In the nose of a robotic mower, a circuit board is potted in soft polyurethane against water. This part holds board and resin. The datum is the midpoint between its two mounting screws, on the seats' top; x forward, y left, in mm.

- Seats for 3 mm screws at y ±64.
- Four ribs at (±15.5, ±49), 1.7 × 9.7 on top with the long side along y, end level with the seats and carry the tray.
- Other bosses at (7, ±40) end 1 below the seats.
- Board: 40 × 110 × 1.6, centred, with holes for 3 mm screws at (±15.5, ±50.5). Its long side lies along y. Keep 5 free under it for solder joints.
- Resin: all round the board and at least 4 over its top, poured from above with the tray level. It must not leak or peel.
- Plugs point up, out of the resin.
- Outdoors under a cover, −20 to 60 °C, shaken.
- 20,000 a year.

The resin must stick to the tray, or water creeps in along the wall. Polyurethane bonds well to ABS and poorly to polypropylene, so the tray is ABS, injection moulded as an open box.

The heights add up from the floor. It is 2 mm thick, and four posts lift the board 7 mm above it, so resin flows under the solder joints. With the board's 1.6 mm and 4.4 mm of resin over it, the fill is 13 mm deep. The rim stands 2 mm higher, so a slightly generous pour doesn't run over.

Inside, the box is 43 × 113 mm at the floor, which leaves 1.5 mm round the board for the resin. More would only add resin and weight.

Two flat ears carry the mounting screws outside the box, so no screw hole passes through the potted room. The underside is flat. It rests on the seats and on the four ribs, which keep the tray from rocking about the line of its two screws, and it clears the bosses below by 1 mm.

CAD program (CadQuery, mm):

```python
"""Module tray. The hood board is potted in it, up to the collars of its sealed sockets.
Drawn in the mower's coordinates: the brief's datum is at (417, 0, 161)."""

import math
import cadquery as cq

DRAFT = 1
SMALL_PILOT, SMALL_CLEAR, SMALL_BOSS = 2.4, 3.4, 7  # for P3 screws
TRAY_Z = (161, 178)
TRAY_WALL = 2
BOARD_MARGIN = 4.5
HOOD_BOARD, HOOD_BOARD_AT = (40, 110), (417, 0, 170)
TRAY_SCREW_AT = (HOOD_BOARD_AT[0], 64)


def tan(degrees):
    return math.tan(math.radians(degrees))


def level(z):
    """A workplane at height z, centred on the board."""
    return cq.Workplane("XY", origin=(HOOD_BOARD_AT[0], HOOD_BOARD_AT[1], z))


def tray_plan(inset):
    """The tray's outline, drawn in by inset."""
    return (
        cq.Sketch()
        .rect(HOOD_BOARD[0] + 7 - 2 * inset, HOOD_BOARD[1] + 7 - 2 * inset)
        .vertices()
        .fillet(4 - inset)
        .reset()
    )


# Screw holes near the board's corners
HOOD_BOARD_SCREWS = (HOOD_BOARD[0] - 2 * BOARD_MARGIN, HOOD_BOARD[1] - 2 * BOARD_MARGIN, 2, 2)


def tray_room(top):
    """The room in the hood module's tray, round the posts of its board."""
    floor = TRAY_Z[0] + TRAY_WALL
    depth = top - floor
    post_length = HOOD_BOARD_AT[2] - (floor - 1)
    posts = (
        level(floor - 1)
        .rarray(*HOOD_BOARD_SCREWS)
        .circle((SMALL_BOSS - 1) / 2 + post_length * tan(0.6))
        .extrude(post_length, taper=0.6)
    )
    return (
        level(top)
        .workplane(invert=True)
        .placeSketch(tray_plan(TRAY_WALL - depth * tan(DRAFT)))
        .extrude(depth, taper=DRAFT)
        .cut(posts)
        .faces("<Z")
        .edges()
        .fillet(TRAY_WALL / 2)
    )


(x, y), (z, top) = TRAY_SCREW_AT, TRAY_Z

ears = (
    level(z)
    .box(10, 2 * (y + 5), TRAY_WALL, centered=(True, True, False))
    .edges("|Z")
    .fillet(4)
)

pilots = (
    level(HOOD_BOARD_AT[2] + 1)
    .workplane(invert=True)
    .rarray(*HOOD_BOARD_SCREWS)
    .circle((SMALL_PILOT + 0.14) / 2)
    .extrude(HOOD_BOARD_AT[2] + 1 - (z + TRAY_WALL), taper=0.6)
)

clear_holes = (
    level(z - 1)
    .pushPoints([(0, y), (0, -y)])
    .circle(SMALL_CLEAR / 2)
    .extrude(4)
)

tray = level(z).placeSketch(tray_plan(-0.6)).extrude(top - z, taper=0.6).union(ears)

# The inside corners between the ears and the tray's end walls
tray = (
    tray.edges()
    .filter(lambda e: z + 0.5 < e.Center().z < z + TRAY_WALL + 0.5 and abs(e.Center().y) < 60)
    .fillet(TRAY_WALL / 2)
)

tray = tray.cut(tray_room(top + 1)).cut(pilots).cut(clear_holes)

result = tray
```
